Gas rushes into a pressure gauge's port when a valve opens. Design the piece that keeps a straight jet, or a probe, from reaching the sensor through the 6 mm bore behind it, without choking that bore.

It lies in a round recess 17.2 mm across, on a ledge that is open inside 14 mm. The bore starts 2 mm behind the ledge, on the same axis. The line's centring ring, with a 16 mm bore, sits in front, and its seat is 0.8 mm above the ledge; your piece forms that seat. It must never be able to drop through the ring into the line. Eight laser spots, welded through it into the ledge, hold it when the ring is off.

Worst case, 3 bar stands across it for a moment, pressing it on the ledge. The gases are air, nitrogen, helium and carbon dioxide, and the surfaces must be clean enough for vacuum. Quantity: 1,500 a year.

A flat disc with a closed middle and a ring of holes does the job. The seat height fixes 0.8 mm sheet. I make it 17 mm across: 0.1 mm of play a side in the recess, and too wide for the ring's 16 mm bore.

Eight 2.4 mm holes on an 11 mm circle open 36 mm², against 28 mm² for the bore, so the bore stays the narrowest point. The closed middle is 8.6 mm wide and overlaps the bore by 1.3 mm all round. Oblique dust can still pass. The holes end at 13.4 mm, clear of the ledge.

As a plain disc on a 14 mm opening it sees 1.24 × 0.3 × 7² / 0.8² = 28 MPa. The holes leave 44% of the metal on their circle, so allow about 65 MPa, which 316L carries easily.

At 1,500 a year a punching die isn't worth buying. I laser cut it, with webs of 1.8 mm, then tumble and electropolish it.

The part in OpenSCAD (millimetres):

```openscad
// Baffle.

$fn = 96;

baffle_d = 17;  // wider than the centring ring's 16 bore, so it can't fall into the line
baffle_t = 0.8;
baffle_holes = 8;
baffle_hole_d = 2.4;
baffle_circle = 11;
eps = 0.01;

module baffle() {  // its closed middle shades the inlet
    difference() {
        cylinder(d = baffle_d, h = baffle_t);
        for (i = [0 : baffle_holes - 1])
            rotate([0, 0, i * 360 / baffle_holes])
                translate([baffle_circle / 2, 0, -eps])
                    cylinder(d = baffle_hole_d, h = baffle_t + 2 * eps);
    }
}

baffle();
```
